A child should be able to open this door in a toy quadcopter's belly without tools; 100,000 are made a year. Measure from the middle of the battery bay at the belly's surface, x forward and z up. The bay's mouth is 50 x 26 mm.

A 1.5 mm hinge pin lies across the craft at x = 26.8, z = -2.2, in two lugs that fill y = ±7.2 to ±10. At the other end the bay's wall, at x = -25, has a ledge at z = 2 under an opening 11 mm wide. Between that wall and the battery, whose end is at x = -17.6, there is room up to z = 14 and 12 mm wide. A foam pad on the door presses the battery with 2 N, and a hard landing adds 2.4 N.

The catch has to be part of the door, so the door's plastic must make a spring. ABS is stiffer than PP and holds its shape better, and it moulds well at the 0.95 mm of the plate.

A straight spring arm would be short and highly strained here. I fold it into a hairpin, 1.5 mm thick, which rises 11.5 mm beside the battery and comes down again, so the spring is about twice as long in the same room. Its 0.7 mm barb sits over the ledge. I estimate 6 to 8 N at the finger tab to free it, still to be tested. The tab's ears, 15 mm wide, meet the door's edge after 1.9 mm, before the hairpin is overbent.

Two knuckles with 1.8 mm bores turn on the pin, just inside the lugs. A heel on each meets the belly at 100 degrees and stops the door there. Three small ribs give the finger a grip.

The catch alone would miss toy safety: one pull on the tab would let a child at a soft lithium cell. At 42 x 25 x 7.5 mm the cell fits the small-parts cylinder, and ASTM F963 then wants a coin, screwdriver or the like to reach it, whatever the child's age. Opening without tools cannot be had with this cell. The door misses that need, and the lead engineer has to accept a screw in its place.

So the door has an ear on its rear edge, with a captive 2 x 8 mm screw at x = -28.8, y = 11; the catch holds the door while the screw is turned. The ear is 5 mm wide and bends over the 7.4 mm from the screw to the tab's notch. At the plate's 0.95 mm it would yield (40 MPa) under a pull of 4 N; at 2.5 mm it bears 28 N. A child's hard tug on the freed tab is still to be tested.

Only the screw's last 2.5 mm are threaded, below a 1.5 mm neck. Once turned through the ear's 1.7 mm hole, the thread can't drop out. I ask the lower shell's designer for a boss over the ear, 4.2 mm across and 7.5 mm high, joined to the bay's wall. Its hole is 2.6 mm wide for the first 3 mm, which frees the thread before it meets the ear, and then 1.6 mm wide to a depth of 6.5 mm.

The part in FreeCAD (millimetres):

```python
"""Battery door."""

import math
import FreeCAD as App
import Part
from FreeCAD import Vector

DRAFT = 1.0
BELLY_Z = -19.5
BAY_X = 25
BAY_Y = 13
DOOR_T = 0.95
DOOR_LAP = 1
DOOR_OPEN = 100
HINGE_X = 26.8
HINGE_Z = -21.7
HINGE_R = 1.95
HINGE_PIN_L = 20
LUG_W = 2.8
KNUCKLE_BORE = 1.8
LATCH_W, LATCH_T, LATCH_TOP, LEDGE_Z, BARB, LATCH_TURN = 10, 1.5, 11.5, -17.5, 0.7, 10.5
TAB_W, TAB_DROP = 15, 3  # the ears of the catch's tab meet the door's edge before the hairpin yields
KEEP_GAP = 0.2
SCREW_AT, SCREW_HOLE = (-28.8, 11), 1.7  # the hole is narrower than the captive screw's 2 mm thread
EAR_L, EAR_W, EAR_T = 14, 5, 2.5  # the ear runs on under the plate, past the tab's notch
SLOPE = math.tan(math.radians(DRAFT))


def block(x0, x1, y0, y1, root, tip, slope=SLOPE):
    """A block with the given plan at its tip, drafted on its two y sides."""
    grow = abs(tip - root) * slope
    points = [Vector(x0, y0 - grow, root), Vector(x0, y1 + grow, root), Vector(x0, y1, tip), Vector(x0, y0, tip)]
    return Part.Face(Part.makePolygon(points + points[:1])).extrude(Vector(x1 - x0, 0, 0))


def prism(points, y, width):
    """A polygon of (x, z) points, extruded along y from the given y."""
    corners = [Vector(x, y, z) for x, z in points]
    return Part.Face(Part.makePolygon(corners + corners[:1])).extrude(Vector(0, width, 0))


def rounded_plate(x0, x1, width, radius):
    """A plate of the door's thickness with rounded corners, its top at z = 0."""
    plate = Part.makeBox(x1 - x0, width, DOOR_T, Vector(x0, -width / 2, -DOOR_T))
    return plate.makeFillet(radius, [e for e in plate.Edges if e.BoundBox.ZLength > DOOR_T / 2])


LUG_Y = (HINGE_PIN_L - LUG_W) / 2
LATCH_FOOT_X, LATCH_APEX_X, LATCH_TAB_X, LATCH_R = -18.3, -20.9, -24.8, 2.25
TAB_TRAVEL = (LATCH_TOP - LATCH_R + DOOR_T) * math.tan(math.radians(LATCH_TURN))  # to the stop
KNUCKLE_Y = LUG_Y - LUG_W - 0.3


def latch_profile(inset):
    """The hairpin's outer line, or the line inset from it: foot, three points over the top, tab."""
    r = LATCH_R - inset
    return [(LATCH_FOOT_X - inset, -DOOR_T), (LATCH_APEX_X + r, LATCH_TOP - LATCH_R), (LATCH_APEX_X, LATCH_TOP - inset),
            (LATCH_APEX_X - r, LATCH_TOP - LATCH_R), (LATCH_TAB_X + inset, LEDGE_Z - BELLY_Z + 0.4), (LATCH_TAB_X + inset, -TAB_DROP)]


def latch_flanks():
    """The hairpin's width, with its draft."""
    return block(-30, -15, 0.2 - LATCH_W / 2, LATCH_W / 2 - 0.2, -TAB_DROP, LATCH_TOP + 1, SLOPE * 0.7)


def make_ear():
    """Ear for the screw that keeps children from the cell."""
    x0, y = SCREW_AT
    x1, r = x0 + EAR_L - EAR_W, EAR_W / 2
    a, b = Vector(x0, y - r, -EAR_T), Vector(x1, y - r, -EAR_T)
    c, d = Vector(x1, y + r, -EAR_T), Vector(x0, y + r, -EAR_T)
    outline = Part.Wire([
        Part.LineSegment(a, b).toShape(),
        Part.Arc(b, Vector(x1 + r, y, -EAR_T), c).toShape(),
        Part.LineSegment(c, d).toShape(),
        Part.Arc(d, Vector(x0 - r, y, -EAR_T), a).toShape(),
    ])
    ear = Part.Face(outline).extrude(Vector(0, 0, EAR_T))
    return ear.cut(Part.makeCylinder(SCREW_HOLE / 2, EAR_T + 2, Vector(x0, y, -EAR_T - 1)))


def make_battery_door():
    axis_z, catch_z = HINGE_Z - BELLY_Z, LEDGE_Z - BELLY_Z + KEEP_GAP

    door = rounded_plate(-BAY_X - DOOR_LAP, BAY_X - 0.8, 2 * (BAY_Y + DOOR_LAP), 2)
    notch_x = LATCH_FOOT_X - LATCH_T
    door = door.cut(rounded_plate(notch_x - 10, notch_x, LATCH_W + 2, 1))
    notch_x = LATCH_TAB_X + LATCH_T + TAB_TRAVEL
    door = door.cut(Part.makeBox(10, TAB_W + 2, DOOR_T + 2, Vector(notch_x - 10, -(TAB_W + 2) / 2, -DOOR_T - 1)))

    door = door.fuse(make_ear()).removeSplitter()

    outer, inner = [[Vector(x, -LATCH_W, z) for x, z in latch_profile(inset)] for inset in (0, LATCH_T)]
    outline = Part.Wire([
        Part.LineSegment(outer[0], outer[1]).toShape(),
        Part.Arc(outer[1], outer[2], outer[3]).toShape(),
        Part.LineSegment(outer[3], outer[4]).toShape(),
        Part.LineSegment(outer[4], outer[5]).toShape(),
        Part.LineSegment(outer[5], inner[5]).toShape(),
        Part.LineSegment(inner[5], inner[4]).toShape(),
        Part.LineSegment(inner[4], inner[3]).toShape(),
        Part.Arc(inner[3], inner[2], inner[1]).toShape(),
        Part.LineSegment(inner[1], inner[0]).toShape(),
        Part.LineSegment(inner[0], outer[0]).toShape(),
    ])
    hairpin = Part.Face(outline).extrude(Vector(0, 2 * LATCH_W, 0))
    barb = prism([(-BAY_X - 0.1 - BARB, catch_z), (LATCH_TAB_X + 0.5, catch_z), (LATCH_TAB_X + 1.6, catch_z + 5),
                  (-BAY_X - 0.1 - BARB, catch_z + 0.4)], -LATCH_W, 2 * LATCH_W)
    hairpin = hairpin.fuse(barb).removeSplitter()
    door = door.fuse(hairpin.common(latch_flanks())).removeSplitter()

    tab = Part.makeBox(LATCH_T, TAB_W, TAB_DROP - KEEP_GAP, Vector(LATCH_TAB_X, -TAB_W / 2, -TAB_DROP))
    door = door.fuse(tab).removeSplitter()

    heel = App.Rotation(Vector(0, 0, 1), -DOOR_OPEN).multVec(Vector(3.6, -axis_z, 0))
    heel_points = [(-8, -axis_z - DOOR_T / 2), (-8, -axis_z - DOOR_T), (heel.x - 1, heel.y), (heel.x, heel.y),
                   (HINGE_R - 0.05, -0.3), (0, -axis_z - DOOR_T / 2)]
    for hand in (1, -1):  # knuckles, with a heel that meets the belly when the door is open
        y = -hand * KNUCKLE_Y
        start = Vector(HINGE_X, y - LUG_W, axis_z)
        knuckle = Part.makeCylinder(HINGE_R, 2 * LUG_W, start, Vector(0, 1, 0))
        knuckle = knuckle.fuse(prism([(HINGE_X + px, axis_z + pz) for px, pz in heel_points], y - LUG_W, 2 * LUG_W))
        knuckle = knuckle.cut(Part.makeCylinder(KNUCKLE_BORE / 2, 2 * LUG_W, start, Vector(0, 1, 0))).removeSplitter()
        flanks = block(10, 32, y - LUG_W / 2, y + LUG_W / 2, 0, -7, SLOPE * 0.7)
        door = door.fuse(knuckle.common(flanks)).removeSplitter()

    # grip ribs
    ribs = [Part.makeBox(1, 10, 0.8, Vector(-12 + 2.4 * k - 0.5, -5, -DOOR_T - 0.4)) for k in range(3)]
    return door.multiFuse(ribs).removeSplitter()


result = make_battery_door()
Part.show(result)
```
